Design the four walls of a vacuum oven's chamber, open in front, at least 45 litres. Distances run back from the front rim.

Two welded hoops, 40 mm wide, surround the walls at 62 and 226 mm; the back wall's inner face lies at 370 mm. Flat heaters, 292 × 116 mm, lie outside on all four walls, the long side round the chamber. Inside, trays 407 mm wide slide on side racks that take 2.5 mm each; the stack is 239 mm high. The cabinet's opening is 427 × 357 mm with 31 mm corners, and needs 3 mm of air.

A silicone gasket with a 2.4 mm groove is pushed over the rim. Glass presses on it with 14.5 kN under vacuum.

Full vacuum puts 0.101 MPa on every wall, once each working day for ten years, with the trays at up to 200 °C and the heaters, and the walls under them, at up to 280 °C. Water and ethanol vapour are present; no paint or zinc. We make 1,000 a year.

Vapour and the ban on coatings point to stainless 304. One laser-cut strip, 3 mm thick, is rolled at four corners and butt welded in the middle of the roof, away from racks and spills. A single seam leaves little that can leak. Its bead is ground flush all along the outside, where hoops and roof heaters lie on it, and inside for 20 mm from the rim, where the gasket grips.

Between hoops, and from the rear hoop to the back wall, 124 mm of wall is free: 0.101 × 124² / (2 × 3²) = 86 MPa. At 280 °C 304 yields at about 110 MPa, so the wall holds.

Inside it measures 415 × 345 × 370 mm, or 53 litres. The width is tray and racks plus 1.5 mm of play each side. Corners of 25 mm inside leave 295 mm of flat on the side walls for the 292 mm heaters; at 27 mm they would no longer fit.

The rim is milled flat after welding, since welding distorts it and the gasket seals there. Its edges are rounded to 1 mm so they do not cut the silicone, which grips with 0.3 mm of squeeze per side. The glass loads the rim with only 14,500 / 4,460 = 3.3 MPa.

The model, in build123d:

```python
"""Chamber wrap."""

from build123d import *

CHAMBER_W, CHAMBER_D, CHAMBER_H, CHAMBER_R = 415, 370, 345, 25
WALL = 3
RIM_R = 1
OUTER_W, OUTER_H = CHAMBER_W + 2 * WALL, CHAMBER_H + 2 * WALL
CUT = Mode.SUBTRACT


def rolled_wrap(stock=0):
    """One sheet folded round, with its seam in the middle of the roof; the finished rim lies on z = 0.
    The walls run back toward -z, and y is up. stock is what the rim has over for milling."""
    with BuildPart() as wrap:
        with BuildSketch(Plane.XY.offset(stock)):
            RectangleRounded(OUTER_W, OUTER_H, CHAMBER_R + WALL)
            RectangleRounded(CHAMBER_W, CHAMBER_H, CHAMBER_R, mode=CUT)
        extrude(amount=-CHAMBER_D - stock)
    return wrap.part


with BuildPart() as wrap:
    add(rolled_wrap())
    fillet(wrap.edges().group_by(Axis.Z)[-1], RIM_R)

result = wrap.part
```
